This side plate of a robot's lower leg carries a hollow pivot pin at the ankle and another 315 mm above it at the knee, each with a 36 mm spigot entering from outside and four M4 screws on a 54 mm circle; a pin may bring 0.8 kN fore and aft and 0.6 kN along the leg, from a bearing centred 23 mm outside the plate's outer face. From the ankle axis, two cross frames meet its inner face 34 mm ahead and behind, with M6 screws at heights 142 and 226 and 5 mm dowels at 158 and 210, and covers are held by M3 screws 36 mm ahead and behind at 82 and 250. Five cables up to 4.8 mm thick climb the inner face side by side at 9 mm pitch and a sixth passes ahead of the ankle pin, all needing support; 50 plates a year.

The plate is a beam between two pins, and a rack for cables. I mill it from 7075, 8 mm thick, 92 wide and 391 long, with ends that reach 38 mm past the pin centres to surround their screws.

The ankle pin has the longer lever: its 0.8 kN acts 142 mm below the lower frame screws, which gives 114 N m. That is 16 MPa at those holes, and 400 N × 37.5 mm / 645 mm³ = 23 MPa where each 22 mm rail bends beside the 75 mm upper window. The bearing also lies 27 mm outside the plate's middle. So the 0.6 kN bends the two rails out of their plane with 16 N m, which is 49 MPa at the lower frame screws, whose 6.6 mm holes leave 15.4 mm of each rail. The 0.8 kN twists the plate with 22 N m, or 309 N on each rail; over the 101 mm from the lowest window's foot to the frame screws that is at most 309 N × 50.5 mm / 164 mm³ = 95 MPa, at the same holes. Even added together, these make some 180 MPa in the rails, far below the 460 MPa or so at which 7075-T6 yields. So there is room for four windows, 48 mm wide.

The bars between the windows are 10 mm high. Each has six 3.4 mm holes at 9 mm pitch, so that every cable gets its own tie, at heights 72, 132 and 196. One more hole near the ankle holds the sixth cable.

Pin spigots sit in through bores. The dowel holes are reamed to 5.02 mm, so the plate slips over pins already pressed into the frames. The M3 and M4 threads go right through.

The part in OpenSCAD (millimetres):

```openscad
// Shank pin plate. The origin lies on the ankle axis, 52 mm inward of the plate's inner face; z runs up the leg, -y is ahead and -x is outside.

$fn = 96;
eps = 0.01;

SHANK = 315;

LEAD = 0.5;
DOWEL_FREE = 5.02;
TIE_HOLE = 3.4;
PIN_THREAD = 4;      // ISO4762 M4x12
SPACER_CLEAR = 6.6;  // ISO7380 M6x20
COVER_THREAD = 3;    // ISO7380 M3x12

FLANGE_Z = -28;
PEDESTAL_X = 80;
PLATE_T = 8;
SHANK_PLATE_X = PEDESTAL_X + FLANGE_Z;
PLATE_HALF = 46;
PIN_PILOT = 36;
PIN_SCREWS = circle_of(54, 4, 45);
SHANK_SPACERS = [for (y = [-34, 34]) [y, 184]];
SPACER_SCREW_Z = 42;  // from the middle of a cross frame (spacer)
SPACER_DOWEL_Z = 26;  // the dowels put the pins on the axes of ankle and knee
LANE_PITCH = 9;
SHANK_TIE_BARS = [72, 132, 196];
SHANK_COVER_Y = 36;
SHANK_COVER_SCREWS = [for (s = [-1, 1], z = [82, 250]) [s * SHANK_COVER_Y, z]];

// Bottom and top of each window, between the tie bars.
WINDOWS = [[41, SHANK_TIE_BARS[0] - 5],
           [SHANK_TIE_BARS[0] + 5, SHANK_TIE_BARS[1] - 5],
           [SHANK_TIE_BARS[1] + 5, SHANK_TIE_BARS[2] - 5],
           [SHANK_TIE_BARS[2] + 5, 276]];

function circle_of(diameter, count, start = 0) =
    [for (k = [0 : count - 1])
        let (a = start + 360 * k / count) diameter / 2 * [cos(a), sin(a)]];

function spacer_points(places, offset) =
    [for (p = places, s = [-1, 1]) [p[0], p[1] + s * offset]];

function lane_holes(lanes, bars) =
    [for (k = [0 : lanes], z = bars) [(k - lanes / 2) * LANE_PITCH, z]];

module oblong(u0, u1, v0, v1, radius) {
    translate([u0 + radius, v0 + radius])
        offset(r = radius)
            square([u1 - u0 - 2 * radius, v1 - v0 - 2 * radius]);
}

module holes(d, points) {
    for (p = points)
        translate(p) circle(d = d);
}

// A bore that locates something, with its lead-in; the mouth is at z = 0 and the bore runs up.
module seat(d, depth) {
    translate([0, 0, -eps]) {
        cylinder(d = d, h = depth + 2 * eps);
        cylinder(r1 = d / 2 + LEAD + eps, r2 = d / 2, h = LEAD + eps);
    }
}

// The plate's outline and its straight holes, in (y, z).
module profile() {
    difference() {
        oblong(-PLATE_HALF, PLATE_HALF, -38, SHANK + 38, 38);
        for (w = WINDOWS)
            oblong(-24, 24, w[0], w[1], 7);
        holes(TIE_HOLE, concat([[-35, -4]], lane_holes(5, SHANK_TIE_BARS)));
        for (z = [0, SHANK])
            translate([0, z]) holes(PIN_THREAD, PIN_SCREWS);
        holes(SPACER_CLEAR, spacer_points(SHANK_SPACERS, SPACER_SCREW_Z));
        holes(COVER_THREAD, SHANK_COVER_SCREWS);
    }
}

module shank_pin_plate() {
    translate([-SHANK_PLATE_X - PLATE_T, 0, 0])
        rotate([90, 0, 90])
            difference() {
                linear_extrude(PLATE_T) profile();
                // pins, from the outer face
                for (z = [0, SHANK])
                    translate([0, z, 0]) seat(PIN_PILOT, PLATE_T);
                // spacer dowels, from the inner face
                for (p = spacer_points(SHANK_SPACERS, SPACER_DOWEL_Z))
                    translate([p[0], p[1], PLATE_T])
                        mirror([0, 0, 1]) seat(DOWEL_FREE, PLATE_T);
            }
}

shank_pin_plate();
```
